- Job: the outer side of a stacker's support leg, welded under the leg's deck. The leg is a box with a similar plate inboard.
- Datum: y forward from the truck's rear, z up from the floor.
- Deck underside: z 199.3. Heel plate: rear face at y 118. Keep 20 mm or more off the floor.
- Bogie pin, 20 mm, at y 1190, z 50. It pushes up with 4.3 kN on this plate.
- A safety scanner looks along the flank: keep z 95 to 135 open from the heel to y 325. Ledges and a wall welded behind the opening carry shear across it.
- Nose: below z 142 the space ahead of y 1236 belongs to other parts. A nose cap, z 142 to 212, laps the outer face from y 1350 forward.
- Nose bracket: M6 screws at (1222, 40) and (1222, 62).
- Trims: M5 screws at (150, 70), (255, 36), (1212, 122).
- 80 a year, for both sides.

This is a flat plate with a difficult outline, so laser-cut S355 suits it, 9.53 mm thick. The pin bears on 20 x 9.53 mm, which gives 4300 / 191 = 23 MPa. The hole is 20.2 mm, so the pin slides in after painting.

The scanner's view costs the most metal. The slot is 40.6 mm high and open at the heel. It runs to y 333, because its 8 mm corner radii would otherwise cut into the view before y 325. Two strips remain, 73 mm below and 64 mm above, and the ledges and wall behind tie them together again.

At the nose the plate steps up at y 1236 and goes on as a strip 57 mm high to y 1410. That gives the nose cap 60 mm of overlap.

The trim screws get threads in the plate itself, and the nose screws pass through clearance holes. With every hole square to the face, one profile serves left and right.

The part in CadQuery (millimetres):

```python
"""Leg outer plate."""

import cadquery as cq

T10 = 9.53
T12 = 12.7
CLEAR = {3: 3.4, 4: 4.5, 5: 5.5, 6: 6.6, 8: 9, 10: 11, 12: 13.5, 16: 17.5}
GROUND = 22
DECK_Z = 212
UNDER_DECK = DECK_Z - T12
LEG_END = 1236
CAP_H = 69.85
NOSE_Z = DECK_Z - CAP_H
CAP_Y = 1350
BAY_Y = 118
SCAN_Z = 115
SCAN_H = 40
SCAN_END = 325
REAR_TRIM_SCREWS, FRONT_TRIM_SCREW, NOSE_SCREWS = [(150, 70), (255, 36)], (1212, 122), [(1222, 40), (1222, 62)]
BOGIE_Y = 1190
LOAD_WHEEL_D = 100
BOGIE_Z = LOAD_WHEEL_D / 2  # level with the axles, so that an edge doesn't dig the leading wheel in
PIN_D = 20

plate = (
    cq.Workplane("YZ")
    .polyline([
        (BAY_Y, GROUND),
        (LEG_END, GROUND),
        (LEG_END, NOSE_Z),
        (CAP_Y + 60, NOSE_Z),
        (CAP_Y + 60, UNDER_DECK),
        (BAY_Y, UNDER_DECK),
    ])
    .close()
    .extrude(T10 / 2, both=True)
)

scan_slot = (
    cq.Workplane("YZ")
    .center((SCAN_END + 8) / 2, SCAN_Z)
    .rect(SCAN_END + 8, SCAN_H + 2 * 0.3)
    .extrude(T10, both=True)
    .edges("|X")
    .fillet(8)
)

result = (
    plate.cut(scan_slot)
    .faces(">X")
    .workplane(origin=(0, 0, 0))
    .pushPoints([(BOGIE_Y, BOGIE_Z)])
    .hole(PIN_D + 0.2)
    .pushPoints(NOSE_SCREWS)
    .hole(CLEAR[6])
    .pushPoints([*REAR_TRIM_SCREWS, FRONT_TRIM_SCREW])
    .hole(5)
)
```
